This web closes the front of a drone's body bay and holds the tube that carries the nose motor. Positions are y to the right and z up from the tube's axis, in mm.

- Motor tube: 62 outside, passes through at y = z = 0 and is bonded in.
- Longerons: inner faces at y = ±172.5, 3 thick, each with a slot 4.2 x 20.2 high centred at z = 4.
- Skins' inner faces at the web's front, top / belly: 46 / -38 at y = 0; 44 / -34 at ±75; 40 / -29 at ±130; 34 / -22 at ±172.5.
- Rear face: a bonded flange covers y = ±34, z = -36 to 28; tray bearers 80 x 10 are bonded on at (±75, 23). Cable-tie mounts 13 square stick on at (44, 4), (102, 4), (102, -13) and (-44, -13).
- Landing load: 30 N down, 150 ahead of the web, plus about 50 N from the battery tray behind.
- One per aircraft, 100 a year; keep it light.

The motor's 30 N at 150 mm makes 4.5 N m, which the web passes to longerons and skins. Birch plywood, 4 mm thick, fills the longerons' slots and gives the tube a wide enough glue edge. It is a flat outline with holes, so it is laser-cut.

Tabs 20 mm high reach 3 mm through each longeron and set the web's height. The tube's hole is 62.1 mm, leaving a thin bond line. Below it only about 7 mm of wood remains above the belly skin; that is the weakest strip, and the flange bonded behind it backs it up.

Four 40 mm holes at y = ±75 and ±130 take out weight. Their spacing is set by the tie mounts: between two holes stays a 15 mm land, enough for a 13 mm mount, and 24 mm remains beside the tube's hole.

The model, in CadQuery:

```python
"""Nose bulkhead, drawn flat: the part's x is the brief's y, its y is the brief's z, and its z runs aft from the web's mid-thickness.
The wing's tables and heights keep the aircraft's axes: x aft, y to the right, z up."""

import math
import cadquery as cq

TOP, BELLY = 1, -1
GLUE = 0.1  # bond line
STATIONS = [  # y; x and z of the leading and the trailing edge; crown, belly, and the fullness of each toward the tail
    (0, -242, 400, 4, -10, 71, 64, 1.1, 2.3),
    (110, -233, 393, 5, -10, 68, 61, 1.1, 2.3),
    (220, -213, 371, 6, -10, 60, 50, 1.1, 2.3),
    (330, -190, 334, 7, -10, 49, 38, 1.2, 2.3),
    (490, -141, 267, 7, -10, 36, 31, 1.6, 2.3),
    (600, -106, 226, 5, -8.5, 29, 21, 1.6, 2.5),
    (700, -74, 213, 2, -6, 24, 14, 1.5, 2.8),
    (800, -41, 221, -1.5, -4, 21, 11, 1.5, 3),
    (900, -7, 245, -4, -3.2, 19, 9.5, 1.5, 3),
    (1000, 27, 270, -6, -3, 18.2, 9, 1.5, 3),
    (1300, 133, 345, -7.5, -3.3, 16, 7.5, 1.5, 3),
    (1400, 175, 370, -8, -3.4, 14.7, 6.6, 1.55, 3),
    (1500, 240, 395, -8, -3.5, 12, 5, 1.6, 3),
    (1600, 320, 412, -7, -3.6, 7, 3.5, 1.6, 3),
]
PLY, THICK_PLY = 3, 4
TAB = 20
RIM = 8  # wood left round a lightening hole
LONGERON_Y = 174
NOSE_BULKHEAD_X = -201
NECK_D = 62


def row_at(rows, place, level_start=False):
    """The row of a table at any place of its first column, on curves that never overshoot."""
    k = min(sum(row[0] <= place for row in rows), len(rows) - 1) - 1
    rates = [[(v - u) / (b[0] - a[0]) for u, v in zip(a, b)] for a, b in zip(rows, rows[1:])]
    slopes = [[0 if level_start else rate for rate in rates[0]],
              *([2 * p * q / (p + q) if p * q > 0 else 0 for p, q in zip(a, b)] for a, b in zip(rates, rates[1:])), rates[-1]]
    h = rows[k + 1][0] - rows[k][0]
    t = (place - rows[k][0]) / h
    return [(1 + 2 * t) * (1 - t) ** 2 * a + t * (1 - t) ** 2 * h * p + t * t * (3 - 2 * t) * b + t * t * (t - 1) * h * q
            for a, b, p, q in zip(rows[k], rows[k + 1], slopes[k], slopes[k + 1])][1:]


def station(y):
    return row_at(STATIONS, abs(y), level_start=True)


def mould(y, t, side):
    """A point of the reflexed aerofoil on the skin's inside; t squared is the share of the chord."""
    nose, tail, nose_z, tail_z, crown, belly, crown_fullness, belly_fullness = station(y)
    depth, bluntness, fullness = (crown, 2.6, crown_fullness) if side == TOP else (-belly, 1 + 1.6 * crown / belly, belly_fullness)
    s = t * t
    shape = t * (1 - s) * (bluntness * (1 - s) ** 3 + 8.25 * s * (1 - s) ** 2 + 7.8 * s * s * (1 - s) + fullness * s ** 3)
    return cq.Vector(nose + (tail - nose) * s, y, nose_z + (tail_z - nose_z) * s + depth * shape)


def chord_t(x, y):
    nose, tail = station(y)[:2]
    return math.sqrt(min(max((x - nose) / (tail - nose), 0), 1))


def height(x, y, side):
    return mould(y, chord_t(x, y), side).z


BAY_W = 2 * LONGERON_Y - PLY


def web_limits(x, y, width):
    """Lowest and highest z that a square-edged web of this width, standing across x, has room for at y."""
    spots = (x - width / 2, x + width / 2)
    return max(height(spot, y, BELLY) for spot in spots), min(height(spot, y, TOP) for spot in spots)


def web_outline(x, y0, y1, width, inset=GLUE):
    """The outline of a web between the skins."""
    places = [y0 + (y1 - y0) * (1 - math.cos(math.pi * k / 44)) / 2 for k in range(45)]
    low = [(y, web_limits(x, y, width)[0] + inset) for y in places]
    high = [(y, web_limits(x, y, width)[1] - inset) for y in places]
    return (
        cq.Workplane("XY")
        .moveTo(*low[0])
        .spline(low[1:], includeCurrent=True)
        .lineTo(*high[-1])
        .spline(high[-2::-1], includeCurrent=True)
        .close()
    )


def lightening(plate, x, places, thickness, largest=60):
    for y in places:
        low, high = web_limits(x, y, PLY)
        diameter = min(round(high - low) - 2 * RIM, largest)
        plate = plate.moveTo(y, round((low + high) / 2)).circle(diameter / 2).cutBlind(thickness)
    return plate


# half the thickness, mirrored about the web's middle
tabs = cq.Workplane("XY").center(0, 4).rect(BAY_W + 2 * PLY, TAB).extrude(THICK_PLY / 2)
half = (
    web_outline(NOSE_BULKHEAD_X, -BAY_W / 2, BAY_W / 2, THICK_PLY)
    .extrude(THICK_PLY / 2)
    .union(tabs)
    .moveTo(0, 0)
    .circle((NECK_D + GLUE) / 2)
    .cutBlind(THICK_PLY / 2)
)
half = lightening(half, NOSE_BULKHEAD_X, (-130, -75, 75, 130), THICK_PLY / 2, 40)

result = half.mirror("XY", union=True)
```
